A blasting robot's lifting carriage runs on two hardened guide rails, each 4.8 m long. They are screwed to ledges on a welded column that is too long to machine, so the gap between rail and ledge differs from ledge to ledge: about 1 mm. Fill it, so that each rail can be set straight against a stretched wire.

Measure from the line of screws. The rail's back reaches from 53 on one side to 17 on the other. Each ledge reaches from 25 on the first side to 20 on the other, and is 530 long. Four M12 screws at 150 pitch, centred on the length, pass through rail and gap into the ledge. A roller can press the rail toward the ledge with 7.5 kN, anywhere along it, on a line 43 from the screws on the first side. Another runs on the rail's back along the same line, and can press it away from the ledge as hard. There is damp dust about. 320 ledges a year.

Rail and ledge overlap by 25 + 17 = 42 mm, and the shim fills just that: 42 x 530. A full strip backs the rail between the screws too, where loose washers would leave it hanging over 150 mm. The roller presses 18 outside the ledge, so the rail bears on the shim's edge with up to 7.5 x 43 / 25 = 12.9 kN. On 50 x 10 mm that is 26 MPa. The roller behind the rail pries it against the shim's other edge, 17 from the screws, with up to 7.5 x 43 / 17 = 19.0 kN, or 38 MPa. The steel bears both easily.

It is laser-cut from stainless 304 shim stock, 1 mm nominal. The fitter picks the thickness ledge by ledge, so the outline stays the same for all gauges. Stainless doesn't rust in the joint and lift the rail.

Four round holes of 13.5 clear the M12 screws and locate the strip. They are 17 from its nearer edge, so more than 10 mm of metal is left there.

The part in build123d (millimetres):

```python
"""Guide shim."""

import math
from build123d import *

def grid(us, vs):
    return [(u, v) for u in us for v in vs]


DOWN = (Align.CENTER, Align.CENTER, Align.MAX)
CLEAR = {3: 3.4, 4: 4.5, 5: 5.5, 6: 6.6, 8: 9, 10: 11, 12: 13.5, 14: 16, 16: 17.5}
COLUMN_X = 260
TUBE_W = 80
GAP_X = COLUMN_X - TUBE_W
GUIDE_X = 107
GUIDE_W = 70
LEDGE_W = 45
LEDGE_L = 530
LEDGE_PITCH = 600
SHIM_T = 1
LEDGE_HOLES = [LEDGE_PITCH / 4 * (k - 1.5) for k in range(4)]
GUIDE_SCREW_X = 160


def run_of(points, closed):
    """Lines through (x, y) or (x, y, corner radius)."""
    spots, marks = [Vector(p[0], p[1]) for p in points], []
    for k, point in enumerate(points):
        here = spots[k]
        if len(point) < 3:
            marks.append((here,))
            continue
        a, b = (spots[k - 1] - here).normalized(), (spots[(k + 1) % len(spots)] - here).normalized()
        half = math.radians(a.get_angle(b)) / 2
        leg = point[2] / math.tan(half)
        marks.append((here + a * leg, here + (a + b).normalized() * point[2] * (1 / math.sin(half) - 1), here + b * leg))
    lines = [Edge.make_line(a[-1], b[0]) for a, b in zip(marks, marks[1:] + marks[:closed]) if (a[-1] - b[0]).length > 1e-6]
    return lines + [Edge.make_three_point_arc(*m) for m in marks if len(m) == 3]


def outline(*points):
    return Face(Wire(run_of(points, True)))


def window(u0, u1, v0, v1, r=0):
    return outline(*((u, v, r) if r else (u, v) for u, v in ((u0, v0), (u1, v0), (u1, v1), (u0, v1))))


def holes(places, d, depth=None):
    """Through holes, or holes that go depth along -z of their places."""
    with Locations(*places):
        if depth:
            Cylinder(d / 2, depth, align=DOWN, mode=Mode.SUBTRACT)
        else:
            Hole(d / 2)


inner = GAP_X - LEDGE_W
outer = GUIDE_X + GUIDE_W
t = SHIM_T
hole = CLEAR[12]

with BuildPart() as bar:
    with BuildSketch():
        add(window(inner - GUIDE_SCREW_X, outer - GUIDE_SCREW_X, -LEDGE_L / 2, LEDGE_L / 2))
    extrude(amount=t)
    holes(grid([0], LEDGE_HOLES), hole)

result = bar.part
```
